A small gear motor bends a robot thumb by means of a screw and nut. Design the screw, with the gear that drives it. Datum: the housing face on which the thrust bearing's seat opens; z points toward the nut.

- The bearing has a 3 mm bore, is 8 mm across and rated 590 N static. A sprung washer behind it lets it give way a little. A bush of 3.02 mm bore ends at z 5.5.
- The motor's pinion has 26 teeth, module 0.4, 10.4 mm away, and runs at 570 rpm with 61 N mm at most.
- The nut's foot travels from z 13.1 to 6.5 as the thumb closes, in under 2 s.
- With the motor off, a load on the thumb must not turn the screw.
- A blow on the thumb pulls with up to 700 N. In opening, the screw pushes the other way, on a hardened flat at z −3.1.
- 200 a year.

Locking decides the lead. At 0.5 mm on a pitch diameter of about 2.6 mm the thread's slope is 0.06, below the 0.08 of a greased, plated thread, so the load can't drive it. The stroke of 6.6 mm takes 13 turns, or 1.4 s. The gears pass on 0.9 × 61 = 55 N mm, and at 39% efficiency the screw pulls 2π × 55 × 0.39 / 0.5 = 270 N.

The 700 N blow exceeds the bearing's rating. So the gear's upper side carries a land 9.3 mm across, 0.15 mm short of the housing. As the sprung bearing yields, the land seats and takes the rest.

The foot is 2.4 mm across: its friction does no harm in a screw that is meant to lock. Gear and screw are one piece, turned and hobbed from 420 stainless, hardened to 50 HRC, ground to a 2.95 mm shank and plated with nickel and PTFE. Bearing and bush slip over the thread.

The part in build123d (millimetres):

```python
"""Thumb lead screw."""

import cmath
import math
from types import SimpleNamespace as Sizes
from build123d import *

def polar(radius, degrees):
    return cmath.rect(radius, math.radians(degrees))


def meet(p, r, q, s, near):
    """The place at r from p and s from q that lies nearest to near."""
    span = abs(q - p)
    run = (r * r - s * s + span * span) / (2 * span)
    rise = math.sqrt(r * r - run * run)
    return min((p + (q - p) / span * complex(run, side * rise) for side in (1, -1)), key=lambda w: abs(w - near))


PLAY = 0.1
AXLE = 3
SHAFT = 4
PRELOAD = 0.02
THRUST_BEARING = Sizes(bore=3, d=6, high=3.5, washer=1, springs=2, thick=0.3, cone=0.15, gap=0.1)
LARGE_THRUST_BEARING = Sizes(bore=3, d=8, high=3.5, washer=1, springs=1, thick=0.5, cone=0.2, gap=0.15)
for bearing in (THRUST_BEARING, LARGE_THRUST_BEARING):
    bearing.stack = bearing.high + bearing.springs * bearing.thick + bearing.cone - PRELOAD
MODULE, GEAR_WIDE, BACKLASH, GEAR_GAP = 0.4, 2.5, 0.04, 0.4
SCREW = Sizes(d=3, shank=2.95, under=0.1, collar=4, plain=5.8, long=17, foot=GEAR_GAP + GEAR_WIDE + 0.2)
THRUST_PIN = Sizes(d=AXLE, flat=0.5)  # under a digit's screw, whose ground sole runs on its flat in opening; flat: from its axis
STOUT_THRUST_PIN = Sizes(d=SHAFT, flat=1)  # the thumb's spans a wider collar, and its screw doesn't give way to a knock on the nail
FINGER_MOTOR = Sizes(d=10, can=10, long=32, head=12.8, shaft=2, out=2.9, boss=0, circle=0, screws=(), rpm=13000, ratio=36, stages=2, torque=0.92, volts=12, amps=0.11, boost=2)
THUMB_MOTOR = Sizes(d=12, can=12, long=35.5, head=13.5, shaft=2, out=2.9, boss=0, circle=0, screws=(), rpm=12000, ratio=21, stages=2, torque=1.8, volts=24, amps=0.1, boost=2)
DATUM = 8.5
GROMMET = Sizes(d=3, long=4, bore=1.2, mouth=1.8, waist=(0.4, 3.6), slit=0.3, off=0.05, seat=6.5)
FINGER = Sizes(
    length=(45, 32, 30.5), span=(56, 76, 80), rest=(0, 0), motor=FINGER_MOTOR, bearing=THRUST_BEARING, motor_y=3.6, teeth=21, lead=1, sole=1, sides=(1,), keeper=THRUST_PIN, keeper_y=-4.2, groove=159,
    lever=polar(6, 147), lever_pin=AXLE, push_rod=12, anchor_r=8.3, side_link=47, lug=polar(5, 42), tip_lever_r=4.7, coupler=32,
    half=5.6, collar=(17, -10.4, 10.4, 5), collar_top=13, barrel=(15, -9.4, 9.4, 6, 5), slope=29, hub=3.5, lug_r=2,
    collar2=(17, -9, 9, 5), floor2=5.6, hood2=(7.3, -1), sleeve2=(6.5, 23.6), barrel2=(15, -7.6, 8, 6), bore2=11, half2=4.5, crown=4.3,
    tip_r=8.25, tip_y=-0.5, floor3=4.6, hood3=(4.6, -1), cap=(6.5, 27), nail_y=4, core=(11, -5, 22.5))
THUMB = Sizes(
    length=(48.5, 38, 35), span=(56, 56, 81), rest=(-15, -36), motor=THUMB_MOTOR, bearing=LARGE_THRUST_BEARING, motor_y=4, teeth=26, lead=0.5, sole=2.4, sides=(1, -1), keeper=STOUT_THRUST_PIN, keeper_y=-6.4, groove=55,
    lever=polar(7, 170), lever_pin=SHAFT, push_rod=15.5, anchor_r=7.3, side_link=50.3, lug=polar(6.3, 37), tip_lever_r=4.5, coupler=36.5,
    half=7.7, collar=(22, -13, 12.5, 6), collar_top=33, barrel=(15.4, -13, 12.5, 5), slope=33, hub=4.5, lug_r=2.3,
    collar2=(22, -10.5, 10.5, 4.5, 6), floor2=7.6, hood2=None, sleeve2=(11.5, 30.5), barrel2=(20, -9.5, 9.5, 8), bore2=13, half2=5.6, crown=6,
    tip_r=9.25, tip_y=0, floor3=6.3, hood3=(6.3, 2.2), cap=(8.5, 33.5), nail_y=0, core=(12, -5.5, 28))
FINGER.spring = Sizes(d=8.4, wire=0.7, coils=6, free=20.5, set=9.5, square_at=9)
THUMB.spring = Sizes(d=10, wire=0.9, coils=6, free=28, set=14.2, square_at=20)
for digit in (FINGER, THUMB):
    digit.screw_y = digit.motor_y - MODULE * digit.teeth
    digit.keeper_at = complex(digit.keeper_y, DATUM - SCREW.foot - digit.keeper.flat)
    digit.groove_at = digit.motor_y * 1j + polar(digit.motor.d / 2 - PLAY, digit.groove)
    digit.grommet_at = digit.motor_y * 1j + polar((digit.motor.d + GROMMET.d) / 2 + GROMMET.off, digit.groove)
    open_lever = digit.length[0] * 1j + digit.lever * polar(1, digit.rest[0])
    digit.anchor = meet(0, digit.anchor_r, open_lever, digit.side_link, digit.anchor_r)
    open_lug = digit.lug * polar(1, -digit.rest[0]) - digit.length[1] * 1j
    digit.tip_lever = meet(0, digit.tip_lever_r, open_lug, digit.coupler, -digit.tip_lever_r) * polar(1, -digit.rest[1])
Z = Vector(0, 0, 1)


def xy(place, z=0):
    return Vector(place.real, place.imag, z)


def outline(*discs):
    """A face bounded by a belt round the discs."""
    discs = [(complex(c), r) for c, r in discs]
    runs = []
    for (a, ra), (b, rb) in zip(discs, discs[1:] + discs[:1]):
        out = (b - a) / abs(b - a) * cmath.rect(1, -math.acos(round((ra - rb) / abs(b - a), 12)))
        runs.append((a + ra * out, b + rb * out))
    edges = []
    for (centre, r), (_, start), (end, onward) in zip(discs, runs[-1:] + runs, runs):
        if r and abs(end - start) > 1e-6:
            sweep = cmath.phase((end - centre) / (start - centre)) % math.copysign(math.tau, r)
            edges.append(Edge.make_three_point_arc(xy(start), xy(centre + (start - centre) * cmath.rect(1, sweep / 2)), xy(end)))
        if abs(onward - end) > 1e-6:
            edges.append(Edge.make_line(xy(end), xy(onward)))
    return Face(Wire(edges))


def polygon(*corners):
    return outline(*((c, 0) for c in corners))


def along_z(face, start, end, mode=Mode.ADD):
    extrude(Plane.XY.offset(start) * face, end - start, dir=Z, mode=mode)


def turned(*corners, mode=Mode.ADD):
    """Revolves the corners (diameter, z) about Z."""
    corners = [complex(d / 2, z) for d, z in corners]
    revolve(Plane.XZ * polygon(*(c for k, c in enumerate(corners) if abs(c - corners[k - 1]) > 1e-6)), Axis.Z, mode=mode)


def gear_outline(teeth):
    pitch = MODULE * teeth / 2
    base, root, tip = pitch * math.cos(math.radians(20)), pitch - 1.25 * MODULE, pitch + MODULE
    involute = lambda r: math.tan(math.acos(min(base / r, 1))) - math.acos(min(base / r, 1))
    flank = lambda r, side, k: xy(cmath.rect(r, k * math.tau / teeth + side * ((math.pi * MODULE / 2 - BACKLASH) / (2 * pitch) + involute(pitch) - involute(r))))
    edges = []
    for k in range(teeth):
        edges += [Edge.make_line(flank(root, -1, k), flank(base, -1, k)), Edge.make_three_point_arc(flank(base, -1, k), flank(pitch, -1, k), flank(tip, -1, k)),
                  Edge.make_line(flank(tip, -1, k), flank(tip, 1, k)), Edge.make_three_point_arc(flank(tip, 1, k), flank(pitch, 1, k), flank(base, 1, k)),
                  Edge.make_line(flank(base, 1, k), flank(root, 1, k)), Edge.make_line(flank(root, 1, k), flank(root, -1, k + 1))]
    return Face(Wire(edges))


def screw_profile(S, blank):
    """A lead screw on a gear blank of that diameter, with the sole under the gear and the land on it."""
    end, land = -GEAR_GAP - GEAR_WIDE, MODULE * (S.teeth - 2.5) - PLAY
    return [(0, -SCREW.foot), (S.sole, -SCREW.foot), (S.sole, end), (blank, end), (blank, -GEAR_GAP), (land, -GEAR_GAP), (land, -S.bearing.gap), (SCREW.collar, -S.bearing.gap),
            (SCREW.collar, 0), (SCREW.shank, 0), (SCREW.shank, SCREW.long - 0.5), (SCREW.shank - 1, SCREW.long), (0, SCREW.long)]


S = THUMB

with BuildPart() as screw:
    turned(*screw_profile(S, SCREW.collar))
    along_z(gear_outline(S.teeth), -GEAR_GAP - GEAR_WIDE, -GEAR_GAP)

result = screw.part
```
